On each side of a delivery robot's spine, a brace must carry the bending of an upright tube back along a flat 4 mm steel foot. Please design that brace.

Datum: the foot's top, under the tube's centre; y points rearward. The tube is steel, 40 mm deep, from y = -20 to 20, and the brace lies against its outer side. Posts hold the foot down at y = 161 and 331 mm. From y = 205 mm rearward, a moulded storage well hangs 38 mm above the foot.

The tube brings 300 N down and 108 Nm tipping rearward. The place is indoors, hidden, and sometimes wet from spilled drinks. Yearly need: 2,000.

The bending is largest at the tube and fades toward the rear post, so the brace is tall in front and low behind. It is 165 mm high along the tube, drops to about 38 mm over the front post, and ends 16 mm high at y = 338 mm, just past the rear post. Under the storage well it stays below 30 mm.

Over the front post the moment is 108 Nm - 300 N × 0.161 m = 60 Nm. The weakest section lies just behind it, where the brace is about 30 mm high: the remaining 50 Nm would give it about 82 MPa alone, and the foot welded beneath it helps. An 80 mm radius at the inside corner over the post adds height and avoids a notch.

It is a flat laser-cut plate of S235, painted with the spine after welding, since spilled drinks would rust it. Its front edge stops 8 mm short of the tube's front face, which leaves a ledge for the weld.

The model, in build123d:

```python
"""Gusset, drawn flat. The first coordinate runs rearward, with the tube's centre at -216; the second is the height over the foot."""

from build123d import *

FOOT_T = 4
GUSSET = [(-228, 0), (122, 0), (122, 16), (-55, 33), (-200, 165), (-228, 165)]  # y, height over the foot


def rounded_outline(spots):
    """An outline through corners (x, y, radius)."""
    with BuildSketch() as sketch:
        turn = sum(a[0] * b[1] - b[0] * a[1] for a, b in zip(spots, spots[1:] + spots[:1]))
        Polygon(*[spot[:2] for spot in (spots if turn > 0 else spots[::-1])], align=None)
        for x, y, radius in spots:
            if radius:
                fillet(sketch.vertices().sort_by_distance((x, y, 0))[0], radius)
    return sketch.sketch


with BuildPart() as gusset:
    extrude(rounded_outline([(y, z, radius) for (y, z), radius in zip(GUSSET, (0, 0, 3, 80, 10, 3))]), amount=FOOT_T)

result = gusset.part
```
